In our gel bead launcher an air cylinder and its nozzle slide back together, let a bead drop, and shut again. Please design that sliding piece. Datum in mm: x left, y aft, z up.

- Breech: bore on x 0, z 75.5, 8.5 wide; its sealing cone is 7.7 wide at y -41. Beads drop through an 8.5 mm hole centred on y -36.3.
- Piston: on z 81.2, front at y -27.3, drawn 14 mm aft; lands 10.9, greased O-ring 11.5 outside. Air pressure up to 0.5 bar.
- Rails: slots 2.5 high at z 81.2, from 7.05 to 9 mm out on both sides. A stop closes the left one at y -14.6. With the piston at rest, its wings take up both from y -10 aft.
- Cam: x 3.85 to 5.2, radius 6.85 about y -17, z 67.5; it pushes aft with up to 8.3 N, three times a second.
- Return spring: 2.5 mm inside, on x -1, z 72.2, 2.1 to 3.5 N.
- Bead funnel: slot in its rear wall at x 1.05 to 3.15, z 89.6 to 94; beads jam above it and need stirring.

Beads are wet. 100,000 a year.

Everything here slides, wet and without care, so I choose acetal, injection moulded in one piece.

The nozzle is 7.7 mm at its tip and shuts on the breech's cone. The bead hole ends at y -32.05, so the tip must move back 9 mm. A lug reaches down to z 69.5, 2 mm above the cam's axis. The cam carries it to √(6.85² - 2²) = 6.55 mm behind that axis, a travel of 9.5 mm.

The air bore widens with its draft from 11.14 mm at the head to 11.46 at the mouth, where the 11.5 mm O-ring only just touches. The nozzle's axis lies 5.7 mm lower, and air passes where the two bores overlap.

Fins 2.2 mm thick run in the rails. The right one stops 0.7 mm short of the slot's end, which leaves room for the gate mark. A peg carries the return spring, and its 2.55 mm root grips the coil. A finger 1.7 mm wide reaches through the funnel's slot and stirs the beads at every shot.

The model, in build123d:

```python
"""Cylinder. The air cylinder with its nozzle, which slide as one on fins in the rails. Under it are the peg of the spring that shuts it and the lug by which the cam opens it, on top the stirrer."""

import math
from build123d import *

DRAFT = math.tan(math.radians(0.6))
BORE_Z = 75.5
NOZZLE_D = 7.7
NOZZLE_TIP = -41
STIRRER_X, STIRRER_TIP, STIRRER_KNEE, STIRRER_HALF = 2.1, (-41.1, 95.5), (-33, 90.6), 0.8
AIR_Z, AIR_BORE, HEAD_Y, MOUTH_Y = 81.2, 11.3, -28.4, -10.3
PISTON_Y = (-27.3, -6.5)
FIN_X = (8.85, 8.3)  # reach of the cylinder's fins; the right one leaves room for the vestige of its gate
PEG_AT = (-1, 72.2)
PEG_Y = (-27.2, -12)
TAPPET_X, TAPPET_Y, TAPPET_Z = (3.9, 5.05), -19.9, 69.5  # the lug by which the cam draws the cylinder back
CAM_R = 6.85
SECTOR_AT = (-17, 67.5)


def polar(centre, radius, degrees):
    return centre[0] + radius * math.cos(math.radians(degrees)), centre[1] + radius * math.sin(math.radians(degrees))


def point(u, v, w, axis):
    return Vector(*{"x": (w, u, v), "y": (u, w, v), "z": (u, v, w)}[axis])


def rectangle(u0, u1, v0, v1, radius=0):
    return [(u0, v0, radius), (u1, v0, radius), (u1, v1, radius), (u0, v1, radius)]


def outline(corners, w, axis="z", inset=0):
    """The closed wire of these corners at height w, moved inward by inset."""
    spots = [Vector(c[0], c[1]) for c in corners]
    hand = math.copysign(1, sum(a.cross(b).Z for a, b in zip(spots, spots[1:] + spots[:1])))
    runs = []
    for k, corner in enumerate(corners):
        come, go = (spots[k] - spots[k - 1]).normalized(), (spots[(k + 1) % len(spots)] - spots[k]).normalized()
        turn = math.atan2(come.cross(go).Z, come.dot(go))
        left = Vector(0, 0, 1).cross(come + go).normalized()
        tip = spots[k] + left * (hand * inset / math.cos(turn / 2))
        if len(corner) > 2 and corner[2]:
            radius = max(corner[2] - inset * hand * math.copysign(1, turn), 0.2)
            reach, rise = radius * math.tan(abs(turn) / 2), math.copysign(radius / math.cos(turn / 2) - radius, turn)
            runs.append([tip - come * reach, tip + left * rise, tip + go * reach])
        else:
            runs.append([tip])
    runs = [[point(p.X, p.Y, w, axis) for p in run] for run in runs]
    edges = []
    for run, following in zip(runs, runs[1:] + runs[:1]):
        if len(run) == 3:
            edges.append(Edge.make_three_point_arc(*run))
        if (following[0] - run[-1]).length > 1e-5:
            edges.append(Edge.make_line(run[-1], following[0]))
    return Wire(edges)


def stack(corners, levels, axis="z"):
    """An outline lofted through levels of (height, inset): drafts, chamfers and crowns."""
    return Solid.make_loft([outline(corners, w, axis, inset) for w, inset in levels], ruled=True)


def slab(corners, w0, w1, axis="z", inset=0):
    """An outline extruded square."""
    return Solid.extrude(Face(outline(corners, w0, axis, inset)), point(0, 0, w1 - w0, axis))


def taper(corners, w0, w1, axis="z", inset=0):
    """An outline extruded with draft, full size at w0."""
    return stack(corners, [(w0, inset), (w1, inset + abs(w1 - w0) * DRAFT)], axis)


def turned(centre, profile, axis="z"):
    """A profile of (radius, height) corners revolved about an axis through centre."""
    wire = outline(profile, 0, "y")
    solid = Solid.revolve(Face(wire), 360, Axis.Z)
    return Plane(point(*centre, 0, axis), x_dir=(0, 1, 0) if axis == "x" else (1, 0, 0), z_dir=point(0, 0, 1, axis)).location * solid


def rod(centre, steps, axis="z"):
    """A solid of revolution through steps of (height, diameter)."""
    return turned(centre, [(0, steps[0][0]), *((d / 2, w) for w, d in steps), (0, steps[-1][0])], axis)


def pin(centre, w0, w1, d, axis="z"):
    return rod(centre, [(w0, d), (w1, d)], axis)


def post(centre, root, tip, d, axis="z"):
    """A boss, or the core pin of a hole, with draft; d at its tip."""
    return rod(centre, [(root, d + 2 * abs(tip - root) * DRAFT), (tip, d)], axis)


def stirrer_outline(back=0, gap=0):
    """The finger on the cylinder that breaks the arches of the beads; drawn back, and with a gap round it, the way that it needs."""
    (tip_y, tip_z), (knee_y, knee_z), half, foot = STIRRER_TIP, STIRRER_KNEE, STIRRER_HALF + gap, AIR_Z + AIR_BORE / 2 + 0.2
    slope = math.degrees(math.atan2(tip_z - knee_z, tip_y - knee_y))
    nose = polar(STIRRER_TIP, half, slope)
    under = [(*polar(nose, half, slope + 90), 0.9 * half), (knee_y - 0.2, knee_z - half + 0.1), (HEAD_Y + 1.1, knee_z - half), (HEAD_Y + 0.1, foot + 1.1), (HEAD_Y + 0.1, foot)]
    over = [(HEAD_Y + 6, foot), (HEAD_Y + 2.4, knee_z + half - 0.1), (knee_y + 0.3, knee_z + half), (*polar(nose, half, slope - 90), 0.9 * half)]
    return [*under, *((y + back, *rest) for y, *rest in over)]


(peg_x, peg_z), ceiling = PEG_AT, SECTOR_AT[1] + CAM_R + 0.3
tappet = [(HEAD_Y, ceiling + 0.1), (TAPPET_Y, ceiling), (TAPPET_Y, TAPPET_Z), (TAPPET_Y + 1.6, TAPPET_Z + 0.02), (TAPPET_Y + 5, ceiling), (TAPPET_Y + 8, 77), (HEAD_Y, 77)]
plate = [(peg_x - 1.8, peg_z - 1.7), (peg_x + 1.8, peg_z - 1.7), (peg_x + 1.8, ceiling + 0.1), (TAPPET_X[0] + 0.5, ceiling + 0.1), (TAPPET_X[0] + 0.5, 77), (peg_x - 1.8, 77)]
with BuildPart() as cylinder:
    add(rod((0, AIR_Z), [(HEAD_Y, AIR_BORE + 2.3), (MOUTH_Y - 0.3, AIR_BORE + 1.96), (MOUTH_Y, AIR_BORE + 1.5)], "y"))
    add([post((0, BORE_Z), PEG_Y[0], NOZZLE_TIP, NOZZLE_D, "y"), slab(plate, HEAD_Y, PEG_Y[0], "y"),
         rod(PEG_AT, [(PEG_Y[0], 2.55), (PEG_Y[0] + 1.2, 2.5), (PEG_Y[0] + 1.8, 2.3), (PEG_Y[1] - 0.5, 2), (PEG_Y[1], 1.4)], "y")])  # its root grips the spring
    add(slab(stirrer_outline(), 0, 5, "x") & stack(rectangle(STIRRER_X - 0.85, STIRRER_X + 0.85, 80, 100), [(STIRRER_TIP[0] - 2, 0.16), (HEAD_Y, 0), (HEAD_Y + 8, 0.09)], "y"))
    add(slab(tappet, *TAPPET_X, "x") & stack(rectangle(*TAPPET_X, 60, 80), [(HEAD_Y - 1, 0.01), (MOUTH_Y, 0.18)], "y"))
    add([taper(rectangle(*x, AIR_Z - 1.1, AIR_Z + 1.1), HEAD_Y, end, "y") for x, end in (((6.2, FIN_X[0]), HEAD_Y + 4), ((-FIN_X[1], -6.2), MOUTH_Y - 0.4))])
    add([rod((0, AIR_Z), [(PISTON_Y[0], AIR_BORE - 0.16), (MOUTH_Y - 0.4, AIR_BORE + 0.16), (MOUTH_Y + 0.1, AIR_BORE + 0.6)], "y"), post((0, BORE_Z), NOZZLE_TIP - 1, HEAD_Y + 0.1, 4.6, "y"),
         pin((0, BORE_Z), HEAD_Y - 1, HEAD_Y + 2, 4.4, "y") & pin((0, AIR_Z), HEAD_Y - 1, HEAD_Y + 2, AIR_BORE - 0.4, "y")], mode=Mode.SUBTRACT)

result = cylinder.part
```
